Between a robot's roll reducer and its forearm flange we need a connecting ring. Datum is the reducer's output face, forward positive.

The output is 125 across with twelve M8 threads, 16 deep, on a 104 circle and an 8 mm pin hole at radius 52. Its fast input shaft, 55 across, stands 1 mm proud of that face. The fixed reducer housing, 140 across, ends at −4. The heads of the twelve M8 screws that hold it, on a 156 circle, end at −8. The forearm flange meets you at +35: it has a 154 spigot 4 mm long, sixteen M5 screws on a 167 circle and a 5 mm pin at radius 83.5. A 35 mm cable tube is carried on the axis. Keep within 185 mm across.

Peak torque is 553 N m. The bending moment reaches 1,200 N m in a quick start, and 2,150 in a rare shock. Mist must not blow straight into the reducer's gap. Allow for a 6 mm gauge pin from the side, to set the axis's zero. 200 a year.

All the interfaces share one axis, so the collar is a turned piece, 178 across. I use C45 because the front rim is only 12 mm wide and the M5 threads leave 3 mm outside them.

A 16 mm web carries the M8 screws. Their friction holds 12 × 20 kN × 0.15 × 0.052 m = 1,870 N m, more than three times the peak. At the front, sixteen M5 hold 16 × 8 × 0.15 × 0.0835 = 1,600 N m. The rare shock adds 2 × 2,150 / (16 × 0.0835) = 3.2 kN to the worst M5, well under its 8 kN preload.

A recess of 154, 19 deep, leaves room for the M8 heads and centres the forearm flange. At the back, a lip reaches 2 mm over the reducer's housing with 1 mm of air round it, which shields the gap. A shallow 58 mm recess clears the input shaft. The 35 mm bore is ground, so that the cable tube can be pressed in.

CAD program (CadQuery, mm):

```python
"""Roll collar. z points forward, and the reducer's output face, the brief's datum, lies at z = 230."""

import math
import cadquery as cq

CAP_SCREW = {  # ISO 4762: pitch, head, hexagon, clearance hole, counterbore
    3: (0.5, 5.5, 2.5, 3.4, 6.5), 4: (0.7, 7, 3, 4.5, 8), 5: (0.8, 8.5, 4, 5.5, 10), 6: (1, 10, 5, 6.6, 11),
    8: (1.25, 13, 6, 9, 15), 10: (1.5, 16, 8, 11, 17.5), 12: (1.75, 18, 10, 13.5, 20), 16: (2, 24, 14, 17.5, 26),
}
DOWEL_LONG = {3: 24, 4: 12, 5: 12, 6: 16, 8: 20, 10: 24, 12: 28, 16: 40}  # ISO 8734, by diameter


def polar(radius, angle):
    return radius * math.cos(math.radians(angle)), radius * math.sin(math.radians(angle))


def ring(radius, count, start=0):
    return [polar(radius, start + 360 * k / count) for k in range(count)]


SEATED = 0.01

# A reducer of the wrist's axes, with its own output bearing: z = 0 is the seat of the flange, and the output looks up.
COMPACT_4_BODY_D = 140
COMPACT_4_OUTPUT = 30
COMPACT_4_SHAFT = 55
COMPACT_4_OUTPUT_D = 125
COMPACT_4_OUTPUT_SPOTS = ring(52, 12, 15)
COMPACT_4_OUTPUT_DOWEL = (8, (52, 0))  # diameter, spot

REDUCER_4_SEAT = 200
TUBE_4_D = 35
ZERO_4_PIN = 6  # the gauge pin that enters the collar's side to set the axis's zero
COLLAR_D, COLLAR_FROM, COLLAR_WEB, COLLAR_TO, COLLAR_BORE = 178, 224, 246, 265, 154
ROLL_SPOTS = ring(83.5, 16, 11.25)
ROLL_DOWEL = (5, (83.5, 0))
OUTPUT_4 = REDUCER_4_SEAT + COMPACT_4_OUTPUT
EDGE = 0.5

outer_r = COLLAR_D / 2
body_r = COMPACT_4_BODY_D / 2 + 1
output_r = COMPACT_4_OUTPUT_D / 2
shaft_r = (COMPACT_4_SHAFT + 3) / 2
tube_r = TUBE_4_D / 2
bore_r = COLLAR_BORE / 2

# The turned piece, with its edges broken
collar = (
    cq.Workplane("XZ")
    .polyline([
        (outer_r - EDGE, COLLAR_FROM), (outer_r, COLLAR_FROM + EDGE),
        (outer_r, COLLAR_TO - EDGE), (outer_r - EDGE, COLLAR_TO),
        (bore_r + EDGE, COLLAR_TO), (bore_r, COLLAR_TO - EDGE), (bore_r, COLLAR_WEB),
        (tube_r + EDGE, COLLAR_WEB), (tube_r, COLLAR_WEB - EDGE),
        (tube_r, OUTPUT_4 + 2 + EDGE), (tube_r + EDGE, OUTPUT_4 + 2),
        (shaft_r, OUTPUT_4 + 2), (shaft_r, OUTPUT_4 + EDGE), (shaft_r + EDGE, OUTPUT_4),
        (output_r, OUTPUT_4), (output_r, OUTPUT_4 - 3 + EDGE), (output_r + EDGE, OUTPUT_4 - 3),
        (body_r, OUTPUT_4 - 3), (body_r, COLLAR_FROM + EDGE), (body_r + EDGE, COLLAR_FROM),
    ])
    .close()
    .revolve(360, (0, 0, 0), (0, 1, 0))
)

# Clearance holes for the reducer's output screws
collar = collar.cut(
    cq.Workplane("XY", origin=(0, 0, OUTPUT_4 - 1))
    .pushPoints(COMPACT_4_OUTPUT_SPOTS)
    .circle(CAP_SCREW[8][3] / 2)
    .extrude(COLLAR_WEB - OUTPUT_4 + 2)
)

# Threads, drawn at their major diameter, with the tap drill's hole below them
pitch = CAP_SCREW[5][0]
front = cq.Workplane("XY", origin=(0, 0, COLLAR_TO))
collar = (
    collar
    .cut(front.pushPoints(ROLL_SPOTS).circle((5 - pitch) / 2).extrude(-12 - 3 * pitch))
    .cut(front.pushPoints(ROLL_SPOTS).circle(5 / 2).extrude(-12))
)

# The holes, from an undersize reamer, into which dowels are pressed by half their length
d, spot = COMPACT_4_OUTPUT_DOWEL
collar = collar.cut(
    cq.Workplane("XY", origin=(0, 0, OUTPUT_4))
    .moveTo(*spot)
    .circle((d - 2 * SEATED) / 2)
    .extrude(DOWEL_LONG[d] / 2 + 1)
)
d, spot = ROLL_DOWEL
collar = collar.cut(front.moveTo(*spot).circle((d - SEATED) / 2).extrude(-DOWEL_LONG[d] / 2 - 1))

# The zero pin's hole, 8 deep in the side
collar = collar.cut(
    cq.Workplane("YZ", origin=(-COLLAR_D / 2 + 8, 0, COLLAR_WEB - 8))
    .circle(ZERO_4_PIN / 2)
    .extrude(-8 - 1)
)

result = collar
```
